The screwed cap of an aircraft fuel valve is all that keeps the spindle in, so vibration must not loosen it, and it may come to rest at any angle. Heights start at the neck's collar, 37 mm across. The cap's rim, of the same diameter, must stop 1.5 mm above. Between them the neck has a 32 mm pilot, 0.8 mm high, with an M32 x 1.5 thread above it. Collar and rim each have two opposite notches in their outer edge, 0.7 mm deep and cut to a 1.5 mm radius. Nothing may stand out past the 37 mm. 1,500 are needed a year, and each is renewed when the cap has been undone.

Since the cap's notches can stop anywhere, a washer with ready-made tabs would seldom line up. This one is a plain ring, formed on the spot.

It is 1.5 mm thick, to set the cap's height, with a 32.5 mm bore over the pilot and thread. A groove 0.5 mm wide and 1.4 mm deep runs round its edge and splits it into two lips 0.5 mm thick. Once the cap is tight, a punch driven into the groove at each notch spreads a lip 0.7 mm: the upper one into the cap's two notches, the lower one into the collar's two. The bore lets the ring sit up to 0.25 mm off centre on the pilot, so it is held flush with the collar while the cap is tightened; the edge then stays flush at 37 mm.

At each notch a lip stretches from about 2.5 to 3.0 mm, a fifth, and must not crack. The aluminium specified for it, 5052-H32, breaks at about 12 to 18% by the handbook, so the lips may crack. The washer must be made of the soft temper instead, 5052-O, which stretches 25 to 30%. It is turned, grooved and parted from tube; the staking is still to be tested.

The part in CadQuery (millimetres):

```python
"""Lock washer. Once the cap is tight, a punch is driven into the groove from the side at each notch, wherever that has come to lie.
It spreads the upper lip into the cap's notches and the lower lip into the collar's."""

import cadquery as cq

COLLAR_D = 37
NOTCH_R, NOTCH_DEPTH = 1.5, 0.7  # locking notches of collar and cap
COLLAR_NOTCH_ANGLE = 45
LOCK_T = 1.5
LOCK_BORE, LOCK_LIP, LOCK_SPLIT = 32.5, 0.5, 1.4  # a groove splits the edge into two lips
CAP_NOTCH_ANGLE = -45


def lock_washer_blank():
    # wider than the collar, to be trimmed once the lips are spread
    groove = (
        cq.Workplane("XY", origin=(0, 0, LOCK_LIP))
        .circle(COLLAR_D)
        .circle(COLLAR_D / 2 - LOCK_SPLIT)
        .extrude(LOCK_T - 2 * LOCK_LIP)
    )
    return (
        cq.Workplane("XY")
        .circle(COLLAR_D / 2 + NOTCH_R)
        .circle(LOCK_BORE / 2)
        .extrude(LOCK_T)
        .cut(groove)
    )


def domes(skin, angle, way):
    z = LOCK_T / 2 + way * (skin + NOTCH_DEPTH - NOTCH_R)
    return (
        cq.Workplane(cq.Plane(origin=(0, 0, z), xDir=(1, 0, 0), normal=(0, 0, way)))
        .polarArray(COLLAR_D / 2, way * angle, 360, 2)
        .sphere(NOTCH_R, angle1=30, combine=False)
    )


washer = lock_washer_blank()
for angle, way in ((CAP_NOTCH_ANGLE, 1), (COLLAR_NOTCH_ANGLE, -1)):
    washer = washer.union(domes(LOCK_T / 2, angle, way))
    washer = washer.cut(domes(LOCK_T / 2 - LOCK_LIP, angle, way))

result = washer.intersect(cq.Workplane("XY").circle(COLLAR_D / 2).extrude(2 * LOCK_T, both=True))
```
